The top member of an air shower's front door frame, 300 a year, must trim the wall, stop the leaf and carry closer and lock. From the wall's outer face, the roof's underside and the doorway's middle: the 40 mm leaf's top is 11 mm down and its inner face 28 in, facing a seal that needs 5 mm; stainless jambs stand at ±398 mm, with trim to 30 mm further out and 12 proud; a 2 mm stainless strap, its top 2 mm down, closes the member from above; and 50 mm in lie roof screws M5 at -280, -65 and 150, closer screws M6 at -230, -170 and -110, and a magnet, its top 21.2 mm down, with M4 screws at 203, 253, 303 and 353 and a cable at 278. Inside the member, 16 mm spacers stand round the roof's and the magnet's screws, and a 6 mm plate holds the threads for the closer's. The magnet holds 1800 N, 34 mm below the roof; the welded frame may be 1.6 mm out.

Trim, reveal and door stop come from one strip of 1.2 mm stainless 304, laser-cut and folded five times, so no seam runs along the doorway. Its ends are mitred to meet the jambs, and it is 848.6 mm long over the trim, as it stops where the jambs' outer bends begin; the whole frame is 856 mm wide.

The stop's face lies 33 mm in, which leaves the seal its 5 mm. The stop reaches down to the magnet's top and overlaps the leaf by about 10 mm.

The lock decides the section. Its pull twists the head with 1800 x 0.034 = 61 N m, which an open fold of thin sheet can't take. The stop is therefore a trough, 34 mm wide, that the strap closes to a box. With some 577 mm² enclosed, the shear stress is 61 000 / (2 x 577 x 1.2) = 44 MPa.

Holes for roof screws, magnet and cable are 9 mm. An M5 screw floats 2 mm all round in them, more than the frame's 1.6 mm error. The closer's holes are 6.6 mm.

The model, in CadQuery:

```python
"""Front frame head.

The origin lies in the wall's outer face, at the doorway's middle, 4 mm below the roof's underside.
x runs up, y to the left seen from outside, and z out of the wall.
"""

import cadquery as cq

WIDTH = 1400
SHEET = 1.2
PLATE = 2
CABINET_W = 300
WALL_X = WIDTH / 2 - CABINET_W
CLEAR = {3: 3.4, 4: 4.5, 5: 5.5, 6: 6.6, 10: 11}
LEAF_T = 40
FRAME_GAP = 2  # beside and above the welded frame; shims fill it and set the gaps round the leaf
FRAME_X = WALL_X - FRAME_GAP
PROUD, FRAME_LAP, FRAME_DEPTH, FRAME_R = 12, 30, 67, 2.5
FRAME_HOLE = 9
FRAME_SPACER_L = 16
DOOR_STOP = FRAME_SPACER_L + SHEET
LEAF_IN = LEAF_T - PROUD
SEAL_GAP = 5
STOP_Y = LEAF_IN + SEAL_GAP
STOP_SCREW_Y = (STOP_Y + FRAME_DEPTH) / 2
HEAD_SCREW_X = (-280, -65, 150)
SHOE_X = -170
SHOE_SCREW_PITCH = 60
LOCK_X = 278
LOCK_SCREW_PITCH = 50

SHOE_FIXINGS = [SHOE_X + i * SHOE_SCREW_PITCH for i in (-1, 0, 1)]
LOCK_SCREWS = [LOCK_X + i * LOCK_SCREW_PITCH for i in (-1.5, -0.5, 0.5, 1.5)]
HEAD_FIXINGS = [*HEAD_SCREW_X, *LOCK_SCREWS]


def drills(xs, d, reach=5):
    """Cutters through the stop; the head's y runs against the door's x."""
    return (
        cq.Workplane("YZ", origin=(-DOOR_STOP, 0, -STOP_SCREW_Y))
        .pushPoints([(-x, 0) for x in xs])
        .circle(d / 2)
        .extrude(reach, both=True)
    )


def frame_member(span, stop_leg):
    """The section wraps the wall's edge. Its flat faces are mitred; the cut crosses each bend squarely."""
    r, bend = FRAME_R, FRAME_R + SHEET
    section = (
        cq.Workplane("XZ")
        # outer face, from the lap round to the stop's leg
        .moveTo(FRAME_LAP, 0)
        .vLineTo(PROUD - bend)
        .tangentArcPoint((-bend, bend))
        .hLineTo(bend - SHEET)
        .tangentArcPoint((-bend, -bend))
        .vLineTo(r - STOP_Y)
        .tangentArcPoint((-r, -r))
        .hLineTo(bend - DOOR_STOP)
        .tangentArcPoint((-bend, -bend))
        .vLineTo(bend - FRAME_DEPTH)
        .tangentArcPoint((bend, -bend))
        .hLineTo(stop_leg)
        # and back along the other face
        .vLine(SHEET)
        .hLineTo(bend - DOOR_STOP)
        .tangentArcPoint((-r, r))
        .vLineTo(-STOP_Y - bend)
        .tangentArcPoint((r, r))
        .hLineTo(-SHEET - r)
        .tangentArcPoint((bend, bend))
        .vLineTo(PROUD - bend)
        .tangentArcPoint((r, r))
        .hLineTo(FRAME_LAP - bend)
        .tangentArcPoint((r, -r))
        .vLineTo(0)
        .close()
    )
    face = [(r, -SHEET), (r, r), (FRAME_LAP - bend, FRAME_LAP - bend), (FRAME_LAP, FRAME_LAP - bend)]
    mitred = [
        (-DOOR_STOP, -DOOR_STOP),
        (bend - DOOR_STOP, -DOOR_STOP),
        (bend - DOOR_STOP, bend - DOOR_STOP),
        (-bend, -bend),
        (-bend, -SHEET),
        *face,
    ]
    ends = [[(x, end * (span / 2 + y)) for x, y in mitred] for end in (-1, 1)]
    outline = cq.Workplane("XY").polyline(ends[0] + ends[1][::-1]).close().extrude(2 * FRAME_DEPTH, both=True)
    return section.extrude(span / 2 + FRAME_LAP, both=True).intersect(outline)


def make_front_frame_head():
    return (
        frame_member(2 * FRAME_X, PLATE)
        .cut(drills([*HEAD_FIXINGS, LOCK_X], FRAME_HOLE))
        .cut(drills(SHOE_FIXINGS, CLEAR[6]))
    )


result = make_front_frame_head()
```
